Before a run, the user of a syringe pump sets an adjustable stop on the front guide rod, so that the pusher meets it and stalls before a glass plunger hits the end of its barrel. The rod is hardened stainless steel, 5.98 mm in diameter, and must not be marked; the pusher's flat face, in which an 8 mm bush runs on the rod, arrives with up to 334 N, and a plunger button 27 mm across must pass with its axis 22.4 mm from the rod's. The stop may take up to 28 mm of the rod's length, though every millimetre is lost from the travel, it must slide freely when loosened with a hex key, it meets spills and 70% ethanol, and we build 1,000 pumps a year with one stop each.

The stop must hold 334 N anywhere on a smooth rod, so it has to grip all round; a set screw would mark the rod. I turn a ring of 303 stainless, which stands the spills, and saw a 0.8 mm slit into it for an M2.5 clamp screw.

The slit runs on past the bore and leaves a web of 1.5 mm opposite the screw. This acts as a hinge, so the screw's force goes into the rod. At 0.75 N·m the screw pulls about 750 / (0.2 × 2.5) = 1,500 N. That should hold 334 N, to be tested.

At 15 mm across it bears on the pusher well outside the 8 mm bush, and clears the plunger button by 22.4 − 13.5 − 7.5 = 1.4 mm. That is the ring alone: the screw's head, 4.5 mm across and 2.5 mm high, stands out to √(7.25² + 4.8²) = 8.7 mm from the rod's axis and would leave only 22.4 − 13.5 − 8.7 = 0.2 mm. So the stop must be set with its screw on the side away from the plunger. Its width of 7 mm holds the 5 mm recess for the screw head and costs little travel. The 6 mm bore slides freely once the screw is slack.

CAD program (CadQuery, mm):

```python
"""Stop collar."""

import cadquery as cq

ROD_D = 6
COLLAR_D = 15
COLLAR_W = 7
COLLAR_SLIT = 0.8
COLLAR_BOLT = 5
COLLAR_SEAT = 2.3
COLLAR_SINK = 5
COLLAR_HINGE, SAW_D = 1.5, 50  # the slit runs on past the bore and leaves this web
CLEAR = {2.5: 2.9, 3: 3.4, 4: 4.5, 6: 6.6}
CHAMFER = 0.4

slit = (
    cq.Workplane("XZ", origin=(COLLAR_HINGE + (SAW_D - COLLAR_D) / 2, 0, 0))
    .circle(SAW_D / 2)
    .extrude(COLLAR_SLIT / 2, both=True)
)

collar = (
    cq.Workplane("XY")
    .circle(COLLAR_D / 2)
    .extrude(COLLAR_W / 2, both=True)
    .faces("|Z")
    .edges()
    .chamfer(CHAMFER)
    .cut(cq.Workplane("XY").circle(ROD_D / 2).extrude(COLLAR_W, both=True))
    .cut(slit)
    .copyWorkplane(cq.Workplane("XZ", origin=(0, -COLLAR_D / 2, 0)))
    .pushPoints([(COLLAR_BOLT, 0)])
    .cboreHole(CLEAR[2.5], COLLAR_SINK, COLLAR_D / 2 - COLLAR_SEAT, COLLAR_D / 2)
    .pushPoints([(COLLAR_BOLT, 0)])
    .hole(2.5)
)

result = collar
```
